A dividing head is set by counting holes: a spring pin on the crank drops into this plate, and 40 crank turns make one spindle turn.

- Hole circles needed: 46, 47, 49, 51, 53, 54, 57, 58, 59, 62 and 66. The plate may be turned over to reach some of them.
- Pin: 2.46 mm tip, adjustable from 47 to 70.5 mm from the axis. It stops 7 mm above the plate's seat.
- Seat: a 50 mm flange with a 23.96 mm spigot and three M5 threads at 19 mm radius, for countersunk screws. These must not stand proud.
- Housing: a recess of 148 mm diameter round the plate. A screw through its wall presses on the plate's edge, 4 mm above the seat, to lock it.
- Torque between pin and plate: 3.5 Nm.
- Hole position may add at most 0.5 minute of error at the spindle.
- Chips and coolant fall on it.
- 600 a year.

Eleven circles do not fit side by side within the pin's reach, so six go on one face and five on the other. They start at 47.5 mm radius and step by 4.5 mm. With 2.5 mm holes, that leaves 2 mm of steel between circles.

The plate is 10 mm thick, which lets the pin enter 3 mm. Each hole is 3.5 mm deep plus its drill point, 4.25 mm in all. Where two holes meet back to back, 1.5 mm of steel remains, so chips cannot pass through and both faces stay independent.

It is turned from C45, then spotted and drilled on both faces with one drill size. The spot leaves a 0.2 mm chamfer that leads the pin in. At the inner circle the pin presses with 3.5 / 0.0475 = 74 N, about 12 MPa on 2.46 × 2.5 mm of the hole's wall.

The worm ratio forgives small errors: 0.1 mm at 47.5 mm radius is 7.2 minutes at the crank and 0.18 at the spindle.

The three screw holes are countersunk on both faces, because either may be on top.

CAD program (CadQuery, mm):

```python
"""Hole plate. Z is its axis; the seat is at z = 159, not 0, and the pin comes from +Z."""

from math import cos, radians, sin
import cadquery as cq

EDGE = 0.5
FINE_EDGE = 0.2
SINK_D = 11.6
COVER_TOP = 169
PLATE_D, PLATE_Z, SPIGOT_D, PLATE_SCREW_R, HOLE_D, HOLE_DEEP = 147, 159, 24, 19, 2.5, 3.5
CIRCLES = ((54, 57, 58, 59, 62, 66), (46, 47, 49, 51, 53))  # face and back
CIRCLE_R = [47.5 + 4.5 * k for k in range(6)]


def polar(r, angle):
    return r * cos(radians(angle)), r * sin(radians(angle))


def circle_of(r, count):
    return [polar(r, 360 * k / count) for k in range(count)]


def turned(points):
    """A solid turned about Z from its half section through points (radius, z)."""
    return cq.Workplane("XZ").polyline(points).close().revolve(360, (0, 0, 0), (0, 1, 0))


def drilled(d, depth, edge):
    """A blind hole down from z = 0 with its drill point and a chamfered mouth."""
    return turned([(0, 0), (d / 2 + edge, 0), (d / 2, -edge), (d / 2, -depth), (0, -depth - 0.3 * d)])


plate = (
    cq.Workplane("XY", origin=(0, 0, PLATE_Z))
    .circle(PLATE_D / 2)
    .circle(SPIGOT_D / 2)
    .extrude(COVER_TOP - PLATE_Z)
    .edges("%CIRCLE")
    .chamfer(EDGE)
)

hole = drilled(HOLE_D, HOLE_DEEP, FINE_EDGE).val()
for z, normal, counts in zip((COVER_TOP, PLATE_Z), (1, -1), CIRCLES):
    face = cq.Plane(origin=(0, 0, z), xDir=(1, 0, 0), normal=(0, 0, normal))
    points = [at for r, count in zip(CIRCLE_R, counts) for at in circle_of(r, count)]
    plate = plate.cut(cq.Workplane(face).pushPoints(points).eachpoint(lambda loc: hole.moved(loc)))

# screw holes, countersunk from both sides
screw_r, sink_r = 5.5 / 2, SINK_D / 2
sink = sink_r - screw_r
screw = turned([
    (0, PLATE_Z),
    (sink_r, PLATE_Z),
    (screw_r, PLATE_Z + sink),
    (screw_r, COVER_TOP - sink),
    (sink_r, COVER_TOP),
    (0, COVER_TOP),
]).val()
screws = cq.Workplane("XY").pushPoints(circle_of(PLATE_SCREW_R, 3)).eachpoint(lambda loc: screw.moved(loc))

result = plate.cut(screws)
```
